A swinging bar closes the rear of a drone's cargo cage. Its ends are bonded into a hinge fitting and a latch fitting, each with a round socket of 16.4 mm bore, 24 mm deep; the sockets' floors face each other 342 mm apart. Hinge and latch support the gate 372 mm apart. Should the load break loose, it may lean on the middle of the bar with 300 N. The crew swings it by hand, outdoors, and every gram is carried in flight. Yearly need: 40.

Worked as a beam on two supports, 300 N at mid-span gives 300 x 372 / 4 = 27.9 N·m. The sockets call for a 16 mm outside diameter, which leaves the wall and the metal to choose. With a 1 mm wall the section modulus is 166 mm³ and the stress 168 MPa, against about 275 for 6061-T6. The bar bends about 3.5 mm, which does no harm.

It weighs 44 g, so the far end stays light on the hinge. Cut to 342 mm, it bottoms in both sockets, and that sets the gate's length without a gauge. There are no holes: the bond at each end has 24 mm of length. Sawing and anodising are all the work it needs.

CAD program (build123d, mm):

```python
"""Gate bar."""

from build123d import *

CLEAR = {3: 3.4, 4: 4.5, 5: 5.5}  # ISO 273, medium
RIVET_HOLE = 3.3
CAGE_X = 297
CAGE_Y = 200
BAR_D = 16
TUBE_WALL = 1
TEE_FLOOR = 12
GATE_FLOOR = 46
CAGE_BARS = {"mid": 2 * (CAGE_X - TEE_FLOOR), "cross": 2 * (CAGE_Y - TEE_FLOOR), "gate": 2 * CAGE_Y - TEE_FLOOR - GATE_FLOOR}
d = BAR_D
length = CAGE_BARS["gate"]
bolts = ()
rivets = ()

with BuildPart() as tube:
    with BuildSketch(Plane.YZ):
        Circle(d / 2)
        Circle(d / 2 - TUBE_WALL, mode=Mode.SUBTRACT)
    extrude(amount=length / 2, both=True)
    for places, hole in ((bolts, CLEAR[3]), (rivets, RIVET_HOLE)):
        for x in places:
            with Locations((x, 0)):
                Hole(hole / 2)

result = tube.part
```
